Boards on a conveyor are pushed sideways against a fixed edge before a gripper takes them. This part is that edge.

Datum: belt surface for height; y runs against the boards' travel, zero at the arm's axis.

- Boards: 18 mm thick or more, 2 m long, front end stopped at y -522. Some arrive a little too far over.
- Push: 633 N, at worst all at one end.
- Support: two upright plates, 60 mm wide, at y -180 and 700, welded behind.
- Each plate holds an M18 laser sensor, 5 mm above the belts, which stands 14 mm forward of the plate and must not be touched by boards.
- Gripper bars come down to 18 mm height at y -120 to 76 and from y 884 onward.
- 40 a year, wood dust.

The edge must touch an 18 mm board yet let the gripper pass over it. It therefore stands 8 mm above the belts, 10 mm under the gripper, and reaches 40 mm below them. It runs from y -500 to 998.

Thickness comes from the push. At the front end, 633 N acts 290 mm from the support: 184 N m over 48 x 20² / 6 = 3,200 mm³ gives 57 MPa. A 10 mm plate would see four times that, close to the yield of S235.

Twenty millimetres also hides the sensors: each lens sits in a 22 mm hole, 6 mm behind the face. Round the holes the rail rises to 29 mm, where no gripper bar comes down.

At the infeed the last 150 mm are bent 15° away from the boards. The end stands back 37 mm, which leads in boards up to 35 mm too far over. The top stays 8 mm above the belts to the end. If it sloped down below them instead, a stray board would ride up onto the rail, meet the rise round the sensor at y 745, 21 mm up in 23 mm, and jam before it reached its stop. The profile is laser-cut, and the edges are broken 0.4 mm; then the end is bent, round an inner radius of 40 mm.

CAD program (FreeCAD, mm):

```python
"""Datum rail. It rises round each sensor, whose lens lies back in a hole, and its infeed end is bent away from the boards.

Drawn lying down: x is the brief's y, y is the height over the floor, with the belts at 1065, and boards touch the face at z = 0.
"""

import FreeCAD as App
import Part
from FreeCAD import Vector

EDGE_BREAK = 0.4
BELT_THICK = 3
PULLEY = 150
SHAFT_Z = 987
BELT_TOP = SHAFT_Z + PULLEY / 2 + BELT_THICK
BEARER_YS = (-180, 700, 1600, 2380)
SENSOR_YS, SENSOR_Z = BEARER_YS[:2], BELT_TOP + 5
DATUM_Y, DATUM_Z, DATUM_THICK = (-500, 1000), (BELT_TOP - 40, BELT_TOP + 8), 20  # boards are pushed against this rail, which is low enough for the gripper to pass; the length is that of the flat blank
BEND_AT, BEND_ANGLE, BEND_RADIUS, BEND_LENGTH = 850, 15, 40, 13  # leads stray boards in; inner radius, and the length of blank that the bend takes up


def uprights(solid):
    """The edges that run through the thickness of the blank."""
    return [e for e in solid.Edges if abs(e.CenterOfMass.z - DATUM_THICK / 2) < 0.01]


low, top = DATUM_Z
ears = [corner for y in SENSOR_YS[::-1] for corner in ((y + 45, top), (y + 22, SENSOR_Z + 24), (y - 22, SENSOR_Z + 24), (y - 45, top))]
corners = [(DATUM_Y[0], top), (DATUM_Y[0], low), (DATUM_Y[1], low), (DATUM_Y[1], top), *ears]
shape = Part.Face(Part.makePolygon([Vector(x, y, 0) for x, y in corners + corners[:1]]))

blank = shape.extrude(Vector(0, 0, DATUM_THICK))
blank = blank.makeFillet(5, [e for e in uprights(blank) if min(abs(e.CenterOfMass.x - x) for x in DATUM_Y) < 0.01])
blank = blank.makeFillet(8, [e for e in uprights(blank) if e.CenterOfMass.y > top + 1])

# A small chamfer round the outline of the upper and lower face
blank = blank.makeChamfer(EDGE_BREAK, [e for e in blank.Edges if abs(e.CenterOfMass.z - DATUM_THICK / 2) > DATUM_THICK / 2 - 0.01])

windows = [Part.makeCylinder(22 / 2, DATUM_THICK + 2, Vector(y, SENSOR_Z, -1)) for y in SENSOR_YS]
blank = blank.cut(windows)

# The blank is parted at the bend, and its end is set on again behind the curve
fold = Vector(BEND_AT, 0, DATUM_THICK + BEND_RADIUS), Vector(0, -1, 0)
height, depth = SENSOR_Z + 25 - (low - 1), DATUM_THICK + 2
lead_start = BEND_AT + BEND_LENGTH
lead = blank.cut(Part.makeBox(lead_start - (DATUM_Y[0] - 1), height, depth, Vector(DATUM_Y[0] - 1, low - 1, -1)))
rail = blank.cut(Part.makeBox(DATUM_Y[1] + 1 - BEND_AT, height, depth, Vector(BEND_AT, low - 1, -1)))
bend = max(rail.Faces, key=lambda f: f.CenterOfMass.x).revolve(*fold, BEND_ANGLE)
lead.translate(Vector(-BEND_LENGTH, 0, 0))
lead.rotate(*fold, BEND_ANGLE)

result = rail.fuse([bend, lead]).removeSplitter()
Part.show(result)
```
